Each of two vice jaws slides on a steel dovetail beam. An adjustable strip between jaw and beam takes up the play.

- The flanks of beam and jaw are parallel, leaning 30° from the vertical, 3.5 mm apart measured horizontally.
- Height of the space: 8 mm, from the jaw's underside to its roof.
- The shorter jaw is 64 mm long.
- Adjusting screws: four M5, horizontal, 4.5 mm above the jaw's underside, at 12.5 and 25 mm each side of the strip's middle. One jaw also has an M4 hand lock at the middle.
- Worst load: the jaw tips with 235 N m along the beam when the vice is overtightened.
- The strip must travel with the jaw and not scar the beam. Lightly oiled, with chips about.
- 400 a year, the same part for both jaws.

The strip slides on steel and gets pressed hard, so it is brass: it wears before the beam does.

Bevelled strip already has the 30° flanks, so the gib is only sawn to length and lightly milled. It is 7.5 mm high and 3.27 mm thick horizontally, which leaves about 0.2 mm for the screws to take up. The length is 62 mm, nearly the whole of the shorter jaw, because tipping loads the ends most.

A horizontal screw would skid on a sloping face. I mill five seats with upright floors into the outer flank: four round ones of 3.6 mm for the M5 screws, and one 6 mm wide, open at the top, for the hand lock. The screws' tips sit in the round seats and carry the strip along with the jaw. The fifth seat stays unused in one jaw, and a single part serves both.

The round seats also hold the strip in height. With all five seats open at the top, nothing does: the beam's sloping flank pushes the strip down, and only a friction of 0.27 would hold it; oiled brass on steel has about 0.15. It sinks 1.8 mm, on to the beam's shoulder 1.5 mm below the jaw, and the jaw can still lift about 0.4 mm on that side. The round seats leave 1.5 mm of brass above each tip. Overtightening lifts one end of the shorter jaw with 235 N m / 51 mm = 4.6 kN. Half of that comes on this side, on two screws: 1.15 kN each, across about 12 mm² of brass. That is about 100 MPa, and free-cutting brass shears at about 200.

The screws must have long dog points of 3.5 mm, so I ask the vice's designer for ISO 4028 M5 x 16 instead of flat points. With a short dog point the thread would meet the sloping flank before the tip reached its seat. At assembly the strip is lifted until the points enter.

The part in FreeCAD (millimetres):

```python
"""Gib. Its five seats take the screws' tips.
Origin: the middle of its length, on the seats' plane, level with the screws (4.5 above the jaw's underside); the beam lies toward +x."""

import math
import FreeCAD as App
import Part
from FreeCAD import Vector

VICE_W = 62
DOVETAIL = math.tan(math.radians(30))
JAW_ROOF = 8
GIB_L = 62
GIB_T = 3.5
GIB_PITCH = 12.5
GIB_Z = 4.5
GIB_SEAT = 31.6
GIB_SEAT_W = 6  # the hand lock's seat, open at the top
GIB_SEAT_D = 3.6  # the M5 screws' round seats, for dog points of 3.5; the brass above the points holds the strip up
GIB_SCREWS = [k * GIB_PITCH for k in (-2, -1, 1, 2)]  # the hand lock stands between them


def gib_section():
    """The bevelled strip between a jaw and the beam: x, z from the jaw's underside."""
    return [(-VICE_W / 2 - t + (JAW_ROOF - z) * DOVETAIL, z) for t, z in ((GIB_T - 0.2, 0.3), (0.03, 0.3), (0.03, JAW_ROOF - 0.2), (GIB_T - 0.2, JAW_ROOF - 0.2))]


points = [Vector(x + GIB_SEAT, -GIB_L / 2, z - GIB_Z) for x, z in gib_section()]
gib = Part.Face(Part.makePolygon(points + points[:1])).extrude(Vector(0, GIB_L, 0))

seats = [Part.makeBox(GIB_T, GIB_SEAT_W, 2 * JAW_ROOF, Vector(-GIB_T, -GIB_SEAT_W / 2, -JAW_ROOF))]
for y in GIB_SCREWS:
    seats.append(Part.makeCylinder(GIB_SEAT_D / 2, GIB_T, Vector(-GIB_T, y, 0), Vector(1, 0, 0)))

result = gib.cut(seats).removeSplitter()
Part.show(result)
```
